The motor of a small aircraft hangs on a 6 mm wall at the front of its nose, built up of two identical layers. Design the layer; 2,400 are needed a year. Positions are from the propeller's axis.

- The nose closes to 56 mm in width here. The wall may reach 30 mm down and 30.75 mm up.
- The motor's mount is held by four M3 screws at 36 mm (across) x 44 mm (up), in blind nuts with a 4.2 mm barrel. On its back stand four screw heads, 5.7 mm across, on a 25 mm circle at 45 degrees, and the motor's shaft end, 8 mm across.
- The motor is 42 mm in diameter. Three 4.4 mm leads must pass the wall, and leave 70 mm² for cooling air.
- Tabs to take in: the tray's, 20 x 3 mm, flush with the lower edge; a tow hook's, 3.04 x 6 mm, 16 mm below the axis; two braces', 3 x 16 mm, on the axis's level 23.5 mm to each side.
- Torque 0.8 N m.

This plate is crowded with openings, so I first place what is fixed and then look for room for the air. The free strip is above the motor: a slot of 24 x 6 mm, centred 24 mm up, starts where the 42 mm motor ends. It has 136 mm²; three leads take 46 and leave 90 for air.

Blind-nut holes are 4.5 mm. Four holes of 6.5 mm clear the screw heads and a 10 mm one clears the shaft, so the mount lies flat on the wall. The tabs' slots have 0.3 mm of play, and the tray's is open at the lower edge.

The torque asks little: 0.8 N m over screws on a 28.4 mm radius is 7 N each. Birch plywood holds the nuts' prongs and takes glue on every tab. Each layer is 3 mm, laser-cut; with no left or right, two of them glue up to the 6 mm wall.

The part in build123d (millimetres):

```python
"""Firewall. One of its two glued layers. The propeller's axis lies at z = -48; y points forward."""

from math import cos, radians, sin, tan
from build123d import *

def sind(angle):
    return sin(radians(angle))


def cosd(angle):
    return cos(radians(angle))


def tand(angle):
    return tan(radians(angle))


LEFT, RIGHT = SIDES = (-1, 1)
PLY = 3
SHOULDER = 69
DECK_Z, DECK_SLOPE = 10, 21  # underside of the nose deck at the shoulder
FIREWALL_Y, FIREWALL_HALF, FIREWALL_BOTTOM = 134, 28, -78
FIREWALL = 2 * PLY
FIREWALL_FACE = FIREWALL_Y + FIREWALL
FIREWALL_TOP = DECK_Z - (FIREWALL_FACE - SHOULDER) * tand(DECK_SLOPE)
AIR_SLOT, AIR_SLOT_Z = (24, 6), -24  # cooling air inlet
SLOT_PLAY = 0.3
HOOK_THICK = 3.04
HOOK_EAR = (10, 6)
HOOK_EAR_Z = -64
HOOK_SLOT = HOOK_THICK + SLOT_PLAY
TRAY_Z = FIREWALL_BOTTOM
TRAY_TAB = 20
BRACE_X = 23.5
BRACE_TAB = 16
MOUNT_BARREL = 4.2
THRUST_Z = -48
MOTOR_CIRCLE = 25
MOUNT_HOLES = (36, 44)


def corners(pitches):
    return [(across * pitches[0] / 2, up * pitches[1] / 2) for across in (-1, 1) for up in (-1, 1)]


def motor_screws():
    return [(MOTOR_CIRCLE / 2 * cosd(angle), MOTOR_CIRCLE / 2 * sind(angle)) for angle in (45, 135, 225, 315)]


with BuildPart() as firewall:
    with BuildSketch(Plane.XZ):
        with Locations((0, (FIREWALL_TOP + FIREWALL_BOTTOM) / 2)):
            RectangleRounded(2 * FIREWALL_HALF, FIREWALL_TOP - FIREWALL_BOTTOM, 1)
        with Locations((0, AIR_SLOT_Z)):  # cooling air, and the motor's leads
            SlotOverall(*AIR_SLOT, mode=Mode.SUBTRACT)
        with Locations((0, THRUST_Z)):
            Circle(5, mode=Mode.SUBTRACT)
            with Locations(*motor_screws()):  # room for their heads
                Circle(3.25, mode=Mode.SUBTRACT)
            with Locations(*corners(MOUNT_HOLES)):
                Circle((MOUNT_BARREL + SLOT_PLAY) / 2, mode=Mode.SUBTRACT)
        with Locations((0, TRAY_Z + PLY / 2)):
            Rectangle(TRAY_TAB + SLOT_PLAY, PLY + SLOT_PLAY, mode=Mode.SUBTRACT)
        with Locations((0, HOOK_EAR_Z)):
            Rectangle(HOOK_SLOT, HOOK_EAR[1] + SLOT_PLAY, mode=Mode.SUBTRACT)
        with Locations(*[(side * BRACE_X, THRUST_Z) for side in SIDES]):
            Rectangle(PLY + SLOT_PLAY, BRACE_TAB + SLOT_PLAY, mode=Mode.SUBTRACT)
    extrude(amount=-PLY)

result = firewall.part
```
